- Closes the filling hole of a small oil tank on a hand-pumped jack. The owner takes it out by hand to top up the oil and puts it back.
- The hole is 8 mm across, in the side of a steel shell 67 mm in diameter with a 1.5 mm wall.
- Behind the wall there are 9.5 mm of free room before the next piece.
- Contents: mineral oil, with air above it. As the jack lifts, the air falls to about 0.4 bar absolute, so the outside air presses the plug inward.
- It must not leak when the jack lies on its side in a vehicle.
- From -20 to 40 °C, outdoors.
- 20,000 a year.

A piece that seals, holds itself and comes out by hand suggests one rubber moulding. Nitrile stands mineral oil.

The neck is 8.8 mm in the 8 mm hole, so it is squeezed all round and seals on the hole's edge. Behind the wall a bead 10 mm across snaps open and keeps the plug in. It tapers towards the inner end, which leads it into the hole.

A 13 mm head stops the plug from being drawn inward: the outside air pushes with only about 3 N (0.06 MPa x 50 mm²). The head also gives the fingers an edge.

The shank is hollow from inside, about 4 mm wide, so the bead can fold inward as it passes the hole and as it strips from the mould. The plug reaches 3.5 mm past the wall, well short of the next piece.

CAD program (CadQuery, mm):

```python
"""Filler plug."""

import cadquery as cq

SHELL_T = 1.5
FILLER_D = 8
FILLER_GRIP = 0.8

neck, head, bead, hollow = (FILLER_D + FILLER_GRIP) / 2, FILLER_D / 2 + 2.5, FILLER_D / 2 + 1, FILLER_D / 2 - 2
plug = (
    cq.Workplane("XZ")
    .polyline([(0, 0), (hollow - 0.2, 0), (hollow, -5), (neck - 1, -5), (bead, -SHELL_T - 1), (neck, -SHELL_T - 0.2), (neck, 0),
               (head, 0), (head - 0.1, 1.2), (head - 1.5, 2.2), (0, 2.2)])
    .close()
    .revolve(360, (0, 0, 0), (0, 1, 0))
)

result = plug
```
